- Seals a steel plate with air and signal connectors against a window in a robot's forearm, to IP54.
- Datum: the window's centre. The window is 92 long and 74 high, with 12 mm corners.
- Land round it: milled flat; it reaches 15 mm beyond the screws each way.
- Four M5 screws at (−57, ±49) and (57, ±36).
- Plate: 4 mm thick; its outline reaches 13 mm beyond the screws each way, with 14 mm corners.
- Oil mist, dust, 0 to 40 °C. Connector parts behind the plate need the whole window.
- The plate comes off for service and goes back on the same gasket.
- 200 a year.

NBR stands the oil mist and springs back when the plate is taken off. I cut the gasket by laser from 2 mm sheet, since 200 a year don't pay for a die.

Tightening the screws squeezes it by a fifth, to 1.6 mm. That 0.4 mm is enough on a milled land; a raw casting could stray by more.

The outline follows the plate's, so no rubber shows, and it stays 2 mm inside the land's edge. The inner edge follows the window and leaves all of it free for the connectors. The frame is narrowest along the long sides, near the smaller end, at about 15 mm. The 5.5 mm screw holes keep at least 10 mm of rubber toward the window.

CAD program (CadQuery, mm):

```python
"""Tool plate gasket."""

import math
import cadquery as cq

CLEAR = {3: 3.4, 4: 4.5, 5: 5.5, 6: 6.6, 8: 9, 10: 11, 12: 13.5, 16: 17.5}

TOOL_SPOTS = [(x, s * z) for x, z in ((-57, 49), (57, 36)) for s in (-1, 1)]
TOOL_WINDOW = (92, 74)
TOOL_OUTLINE = [(x + 13 * math.copysign(1, x), z + 13 * math.copysign(1, z)) for x, z in (TOOL_SPOTS[k] for k in (0, 2, 3, 1))]
thick = 2

window = cq.Workplane("XY").rect(*TOOL_WINDOW).extrude(thick).edges("|Z").fillet(12)

result = (
    cq.Workplane("XY")
    .polyline(TOOL_OUTLINE)
    .close()
    .extrude(thick)
    .edges("|Z")
    .fillet(14)
    .cut(window)
    .faces(">Z")
    .workplane(origin=(0, 0, thick))
    .pushPoints(TOOL_SPOTS)
    .hole(CLEAR[5])
)
```
